This is the bottom of a small gel electrophoresis tank, and it must keep the buffer volume low. Heights count from its underside. It is cemented between side walls 174.6 mm apart and end walls 160 mm apart. A gel tray, 174 x 143 mm, lies centred on it with its underside at 10 mm. At each end a casting dam, 5 mm thick with a 5 mm sponge in front, is pushed down with about 6 N against the end wall and must land at 6 mm. Electrode wires run along both end walls in recesses from 3 to 11 mm high, and need open liquid in front of them. Buffer stands at 18 mm. Every wetted face must drain and be wiped from above, at 4 to 50 °C, in detergent. Weight counts; 300 are needed a year.

I rout the floor in one piece from 10 mm acrylic, so the tray's support needs no seams of its own. A closed bed 60 mm long fills the space under the gel and displaces 73 ml of buffer. The troughs on either side are 7 mm deep, leave a 3 mm bottom and are open toward the end walls, where the wires are.

Three runners, each 4 mm wide, carry the tray's ends over each trough. Their last 12 mm are cut down to 6 mm high: that is where the dam lands, with room for its sponge. The pockets' 5.5 mm corners suit the cutter and are easy to wipe.

From below, the bed is hollowed by 7 mm. This saves about 75 g and leaves 3 mm over the hollow and toward the troughs, and 4 mm at the sides for the cemented seam.

The part in build123d (millimetres):

```python
"""Floor. The bed between two open troughs, hollow from below."""

from build123d import *

SHEET = 3
GEL_W = 170
PLAY = 0.3
UP = (Align.CENTER, Align.CENTER, Align.MIN)
BED_Z = 10
CHEEK_T = 2
TRAY_W = GEL_W + 2 * CHEEK_T
BODY_L = 196
END_T = 18
INNER_W, INNER_L = TRAY_W + 2 * PLAY, BODY_L - 2 * END_T
BED_L, RUNNER_W, POCKET_R = 60, 4, 5.5          # three runners carry each end of the tray over its trough
TROUGH_W, HOLLOW_W, HOLLOW_L = (INNER_W - 3 * RUNNER_W) / 2, INNER_W - 2 * RUNNER_W, BED_L - 2 * SHEET
STEP_L, STEP_Z = 12, 6              # the runners end in steps, on which the dams land

with BuildPart() as floor:
    Box(INNER_W, INNER_L, BED_Z, align=UP)
    with BuildSketch(Plane.XY.offset(SHEET)):
        with GridLocations(TROUGH_W + RUNNER_W, INNER_L, 2, 2):
            RectangleRounded(TROUGH_W, INNER_L - BED_L, POCKET_R)
    extrude(amount=BED_Z, mode=Mode.SUBTRACT)
    with Locations((0, 0, STEP_Z)), GridLocations(0, INNER_L, 1, 2):
        Box(INNER_W, 2 * STEP_L, BED_Z, align=UP, mode=Mode.SUBTRACT)
    with BuildSketch():
        RectangleRounded(HOLLOW_W, HOLLOW_L, POCKET_R)
    extrude(amount=BED_Z - SHEET, mode=Mode.SUBTRACT)

result = floor.part
```
